- One shaft carries an electric motor's rotor and drives the gear of a mower wheel. 240 are needed a year.
- Z runs along the shaft toward the wheel; zero is the gear case's mounting face.
- Bearings: 6000 (10 bore) at Z −50 to −42, 6001 (12 bore) at −4 to 4, 627 (7 bore) at 32 to 39.
- Rotor hub: bore 15, Z −34 to −6, 5 mm key.
- Brake hub: bore 10, Z −68 to −54, 3 mm key.
- Mating gear: 103 teeth, module 0.8, 20°, profile shift −0.3, Z 13 to 31, centre distance 46 mm.
- The 6001 is fitted over the toothed end.
- Torque: 2.4 N m rated, 5.2 N m peak, both ways, at 940 rpm. Greased gear room.

A centre distance of 46 mm leaves 12 teeth for the pinion. So few would be undercut, and a shift of +0.3 prevents it and matches the gear's −0.3. The teeth are cut into the shaft, because with a root of 8.1 mm there is no room for a bore.

The tip diameter is 11.7 mm, so the 12 mm bearing slides over the teeth. Behind them an 8 mm neck, just under the root, gives the hob its run-out. At peak the tooth force is about 1.16 kN. With a bearing on each side of the pinion, the neck sees about 110 MPa in bending; overhung, it would see about 300.

From a 17 mm collar the diameters fall toward the tail, 15, 13 and 10 mm, so rotor hub and tail bearing go on from that end. The shaft is turned from 16MnCr5, keyed and hobbed soft, case-hardened where teeth and journal need it, then ground on its seats.

The model, in FreeCAD:

```python
"""Pinion shaft."""

import math
import FreeCAD as App
import Part
from FreeCAD import Vector

SEAT_FIT, SMALL_SEAT_FIT = 0.01, 0.006  # bearing seats on shafts, k5
PRESS_FIT = 0.04
LEAD_IN = 0.5


def polar(radius, angle):
    return Vector(radius * math.cos(math.radians(angle)), radius * math.sin(math.radians(angle)), 0)


TORQUE_MOTOR_STACK = 23  # length of the lamination stack
MODULE = 0.8
PINION_TEETH = 12
SHIFT = 0.3
BACKLASH = 0.04
MOTOR_BEARING, TAIL_BEARING, PINION_BEARING = (12, 28, 8), (10, 26, 8), (7, 22, 7)  # 6001, 6000 and 627: the pinion runs between two bearings
HOUSING_BOSS = 4
MAGNET_L = TORQUE_MOTOR_STACK + 4
BULKHEAD = 42
BULKHEAD_T = 11
BRAKE_HUB_END = 15
BRAKE_KEY_AT = 7
PINION_FROM, PINION_TO, NECK_D, NECK_FROM, NECK_CONE_D = 12.5, 32, 8, 9, 11
ROTOR_COLLAR_D, ROTOR_COLLAR, ROTOR_SEAT_D, ROTOR_STEP_D = 17, 2, 15, 13
ROTOR_HUB_LIP = 1
BRAKE_KEY = (3, 10, 1.8)
ROTOR_KEY = (5, 14, 3)
ROTOR_KEY_Z = -16
MOTOR_BEARING_Z = -HOUSING_BOSS
ROTOR_HUB_Z = MOTOR_BEARING_Z - ROTOR_COLLAR
BRAKE_Z = -BULKHEAD - BULKHEAD_T
BRAKE_KEY_Z = BRAKE_Z - BRAKE_KEY_AT
ROTOR_TAIL = BRAKE_HUB_END - BRAKE_Z


def turned(*profile):
    """A round piece from half its section, as (radius, z) corners, revolved about Z."""
    points = [Vector(r, 0, z) for r, z in profile]
    section = Part.Face(Part.makePolygon(points + points[:1]))
    return section.revolve(Vector(0, 0, 0), Vector(0, 0, 1), 360)


def stepped(*steps, bore=0):
    """A shaft's half section from (diameter, from, to) steps along rising Z, with a lead-in on each outside corner."""
    corners = [(bore / 2, steps[0][1])]
    for k, (d, start, end) in enumerate(steps):
        before = d - (steps[k - 1][0] if k else 0)
        after = d - (steps[k + 1][0] if k + 1 < len(steps) else 0)
        edge = min(LEAD_IN, (end - start) / 8)
        corners += [(d / 2 - edge, start), (d / 2, start + edge)] if before > 2 * edge else [(d / 2, start)]
        corners += [(d / 2, end - edge), (d / 2 - edge, end)] if after > 2 * edge else [(d / 2, end)]
    return [*corners, (bore / 2, steps[-1][2])]


def spur_outline(teeth, shift):
    """Involute teeth of 20 degrees, the first on +X."""
    pressure = math.radians(20)
    pitch_r = MODULE * teeth / 2
    base, root, tip = pitch_r * math.cos(pressure), pitch_r + MODULE * (shift - 1.25), pitch_r + MODULE * (shift + 1)
    thick = MODULE * (math.pi / 2 + 2 * shift * math.tan(pressure)) - BACKLASH

    def half(r):
        roll = math.acos(min(base / r, 1))
        return math.degrees(thick / (2 * pitch_r) + math.tan(pressure) - pressure - math.tan(roll) + roll)

    low = max(base, root)
    radii, step = (low, (low + tip) / 2, tip), 360 / teeth
    edges = []
    for a in (k * step for k in range(teeth)):
        for side in (-1, 1):
            edges.append(Part.Arc(*[polar(r, a + side * half(r)) for r in radii]).toShape())
            if low > root:
                edges.append(Part.LineSegment(polar(root, a + side * half(low)), polar(low, a + side * half(low))).toShape())
        edges.append(Part.Arc(polar(tip, a - half(tip)), polar(tip, a), polar(tip, a + half(tip))).toShape())
        edges.append(Part.Arc(polar(root, a + half(low)), polar(root, a + step / 2), polar(root, a + step - half(low))).toShape())
    return Part.Face(Part.Wire(Part.sortEdges(edges)[0]))


def keyway(shaft_d, key, z):
    """The cutter for a keyway on the shaft's +X side, from its floor outwards."""
    width, length, depth = key
    x, r, h = shaft_d / 2 - depth, width / 2, (length - width) / 2
    slot = Part.Wire([
        Part.LineSegment(Vector(x, -r, z - h), Vector(x, -r, z + h)).toShape(),
        Part.Arc(Vector(x, -r, z + h), Vector(x, 0, z + h + r), Vector(x, r, z + h)).toShape(),
        Part.LineSegment(Vector(x, r, z + h), Vector(x, r, z - h)).toShape(),
        Part.Arc(Vector(x, r, z - h), Vector(x, 0, z - h - r), Vector(x, -r, z - h)).toShape(),
    ])
    return Part.Face(slot).extrude(Vector(width, 0, 0))


PINION_END = PINION_TO + PINION_BEARING[2]
ROTOR_HUB_L = ROTOR_HUB_LIP + MAGNET_L
ROTOR_STEPS = [(TAIL_BEARING[0] - 0.02, -ROTOR_TAIL, BRAKE_Z + 1), (TAIL_BEARING[0] + SEAT_FIT, BRAKE_Z + 1, -BULKHEAD), (ROTOR_STEP_D, -BULKHEAD, ROTOR_HUB_Z - ROTOR_HUB_L),
               (ROTOR_SEAT_D + PRESS_FIT, ROTOR_HUB_Z - ROTOR_HUB_L, ROTOR_HUB_Z), (ROTOR_COLLAR_D, ROTOR_HUB_Z, MOTOR_BEARING_Z),
               (MOTOR_BEARING[0] + SEAT_FIT, MOTOR_BEARING_Z, MOTOR_BEARING_Z + MOTOR_BEARING[2])]
NECK = [(NECK_CONE_D / 2, MOTOR_BEARING_Z + MOTOR_BEARING[2]), (NECK_D / 2, NECK_FROM), (NECK_D / 2, PINION_FROM)]
JOURNAL = (PINION_BEARING[0] + SMALL_SEAT_FIT, PINION_TO, PINION_END)

shaft = turned(*stepped(*ROTOR_STEPS)[:-2], *NECK, (0, PINION_FROM))
pinion = spur_outline(PINION_TEETH, SHIFT).extrude(Vector(0, 0, PINION_TO - PINION_FROM))
pinion.translate(Vector(0, 0, PINION_FROM))
journal = turned((0, PINION_TO), (JOURNAL[0] / 2, PINION_TO), *stepped(JOURNAL)[-3:])
shaft = shaft.fuse(pinion).fuse(journal).removeSplitter()
for d, key, z in ((TAIL_BEARING[0], BRAKE_KEY, BRAKE_KEY_Z), (ROTOR_SEAT_D, ROTOR_KEY, ROTOR_KEY_Z)):
    shaft = shaft.cut(keyway(d, key, z))

result = shaft
Part.show(result)
```
